A servo motor's stator is a 60 mm stack of flat sheets round a ten-pole rotor, whose field peaks at 0.9 T in the air gap and alternates at 250 Hz at 3,000 rpm. Each layer has a 44.6 mm bore and is clocked by a keyway in the housing 22 degrees from the middle of a slot, 3.4 mm wide, that reaches 38.4 mm from the axis. The rear 40 mm of the stack grips a 74 mm housing bore by shrinkage; the front 18 mm is bonded in a 74.3 mm bore, with a 2 mm lead-in between. The stack carries twelve coils of 0.555 mm wire, laid by a needle that needs a 1.6 mm lane, and pegs up to 1.5 mm thick locate the end insulators on each tooth's centre line, 34.9 mm out. The works needs 1.2 million sheets a year, and its press makes one part per stroke.

The field reverses quickly, so the sheet is 0.5 mm electrical steel, M400-50A, with an insulating coat between neighbours. A progressive die pierces, notches and blanks it as a whole ring, which keeps the bore round without joints.

The teeth are 5.2 mm wide. A pole brings 0.9 x 44.6 / 5 = 8.0 T mm per millimetre of stack, and a tooth takes 97 % of it: 1.5 T. The yoke carries half, and at its thinnest, behind the middle of a slot, has 2.9 mm: 1.4 T.

The slot mouths are 2.2 mm wide, enough for the needle's lane with insulation in place. Outside, the ring is 74.09 mm for the shrink fit, with a 3 mm key at 22 degrees. The peg holes are 1.6 mm and lie in the yoke behind the teeth.

The model, in CadQuery:

```python
"""Stator lamination."""

import math
import cadquery as cq

STATOR_D, STATOR_BORE, STATOR_SHRINK = 74, 44.6, 0.09
STATOR_KEY_ANGLE = 22
STATOR_KEY_W = 3
STATOR_KEY_R = 38.2
SHEET = 0.5
TEETH, TOOTH_W = 12, 5.2
SLOT_ANGLE = 360 / TEETH
TIP_BACK, SLOT_FLOOR, SLOT_MOUTH, SLOT_R = 23.4, 33, 2.2, 0.5
PEG_AT = 34.9
PEG_HOLE = 1.6


def polar(radius, degrees):
    return radius * math.cos(math.radians(degrees)), radius * math.sin(math.radians(degrees))


def beside_tooth(along, across, side):
    """A point measured along and across the tooth on one side of the slot that lies on X."""
    (c, s) = polar(1, SLOT_ANGLE / 2)
    return along * c + across * s, side * (along * s - across * c)


def slot_corners():
    """One slot, from its mouth round to its mouth."""
    tip = (TIP_BACK - SLOT_MOUTH / 2 * polar(1, SLOT_ANGLE / 2)[1]) / polar(1, SLOT_ANGLE / 2)[0]
    wall = lambda side: [(STATOR_BORE / 2 - 2, side * SLOT_MOUTH / 2), (tip, side * SLOT_MOUTH / 2),
                         beside_tooth(TIP_BACK, TOOTH_W / 2, side), beside_tooth(SLOT_FLOOR, TOOTH_W / 2, side)]
    return [*wall(-1), (SLOT_FLOOR / polar(1, SLOT_ANGLE / 2)[0], 0), *wall(1)[::-1]]


# every corner is rounded but those along the mouth
slot = (
    cq.Workplane("XY")
    .polyline(slot_corners())
    .close()
    .extrude(SHEET)
    .edges("|Z")
    .filter(lambda e: abs(abs(e.Center().y) - SLOT_MOUTH / 2) > 0.01)
    .fillet(SLOT_R)
)

key = (
    cq.Workplane("XY")
    .box(2 * STATOR_KEY_W, STATOR_KEY_W, SHEET, centered=(False, True, False))
    .edges("|Z")
    .fillet(SLOT_R)
    .translate((STATOR_KEY_R - 2 * STATOR_KEY_W, 0, 0))
    .rotate((0, 0, 0), (0, 0, 1), STATOR_KEY_ANGLE)
)

lamination = (
    cq.Workplane("XY")
    .circle((STATOR_D + STATOR_SHRINK) / 2)
    .circle(STATOR_BORE / 2)
    .extrude(SHEET)
    .union(key)
)
for i in range(TEETH):
    lamination = lamination.cut(slot.rotate((0, 0, 0), (0, 0, 1), i * SLOT_ANGLE))

pegs = (
    cq.Workplane("XY")
    .polarArray(PEG_AT, SLOT_ANGLE / 2, 360, TEETH)
    .circle(PEG_HOLE / 2)
    .extrude(SHEET)
)

result = lamination.cut(pegs)
```
